- Small cover in the top of a dispenser's handle cap. It hides the calibration screw and stops it turning, in steps of a sixth of a turn.
- Datum: the ledge it sits on, in a recess 20.16 mm wide and 1.6 mm deep. The recess has one side notch, 3.2 mm wide, which runs 3 mm out from the recess's wall and 0.9 mm below the ledge.
- Below the ledge is a 16 mm throat. It widens to 16.8 mm between 5.3 and 6.9 mm down; a thread begins below that.
- The screw has a hexagon socket, 10 mm across flats and 5 mm deep, narrowing by 1° a side. Its mouth is 8 mm down, and calibration moves it from 1 mm higher to 2 mm lower.
- Pressed in by thumb, pried out with a blade, a few times a year.
- Autoclaved at 121 °C.
- 20,000 a year.

The lid has to hold by itself, come out again and pass torque from the cap to the screw. One PP moulding does all three, since PP bends repeatedly without cracking.

A hexagonal peg, 11 mm long, enters the socket by 3 mm at the nominal setting. With the screw 2 mm lower it still enters by 1 mm, and with the screw 1 mm higher it doesn't reach the bottom. The peg tapers to fit the socket and is hollow, to keep its wall between 1.1 and 1.4 mm. A 3 mm key on the rim sits in the cap's notch, so the hexagon can't turn.

Two fingers, 7 mm wide and 0.9 mm thick, reach 6.6 mm down, just short of the thread. Their barbs catch 0.33 mm under the throat. Snapping in bends them by 0.33 mm. The barbs' upper faces slope at 45°, so a blade at the notch can pull the lid out. Side cores form the barbs.

The 20 mm disc is 1.6 mm thick and ends flush.

The model, in CadQuery:

```python
"""Lid. Its hexagon and key lock the calibration screw."""

import math

import cadquery as cq

CAP_H = 16.5
ADJUSTER_HEX = 10
LID_D, LID_T = 20, 1.6
THROAT_D = 16
CATCH_Z = 9.6
FINGER_W, FINGER_T, FINGER_L, FINGER_BARB, PEG_L = 7, 0.9, 6.6, 0.38, 11  # on the lid
DRAFT = 0.7
FLATS_TO_CORNERS = 1 / math.cos(math.pi / 6)

r, catch, half = THROAT_D / 2 - 0.05, CATCH_Z - CAP_H + LID_T, FINGER_W / 2

fingers = (
    cq.Workplane("XZ")
    .polyline([
        (r - FINGER_T, 0),
        (r, 0),
        (r, catch + 0.05),
        (r + FINGER_BARB, catch + 0.05 - FINGER_BARB),
        (r + FINGER_BARB, catch - 0.5),
        (r - 0.1, -FINGER_L),
        (r - FINGER_T + 0.1, -FINGER_L),
    ])
    .close()
    .revolve(360, (0, 0), (0, 1))
)
finger_sides = (
    cq.Workplane("XZ")
    .polyline([(-half, 0), (half, 0), (half - 0.15, -FINGER_L), (0.15 - half, -FINGER_L)])
    .close()
    .extrude(LID_D, both=True)
)
fingers = fingers.intersect(finger_sides)

peg = (
    cq.Workplane("XY")
    .polygon(6, (ADJUSTER_HEX + 0.1) * FLATS_TO_CORNERS)
    .extrude(-PEG_L, taper=DRAFT)
)
# the socket is widest at the open end of the peg
socket_mouth = ADJUSTER_HEX - 2.6 + 2 * PEG_L * math.tan(math.radians(DRAFT))
socket = (
    cq.Workplane("XY", origin=(0, 0, -PEG_L))
    .polygon(6, socket_mouth * FLATS_TO_CORNERS)
    .extrude(PEG_L, taper=DRAFT)
)

lid = (
    cq.Workplane("XY")
    .circle(LID_D / 2)
    .extrude(LID_T)
    .union(fingers)
    .union(peg.cut(socket))
    .union(
        cq.Workplane("XY", origin=(LID_D / 2, 0, 0))
        .rect(2.4, 3)
        .extrude(LID_T)
    )
)

result = lid
```
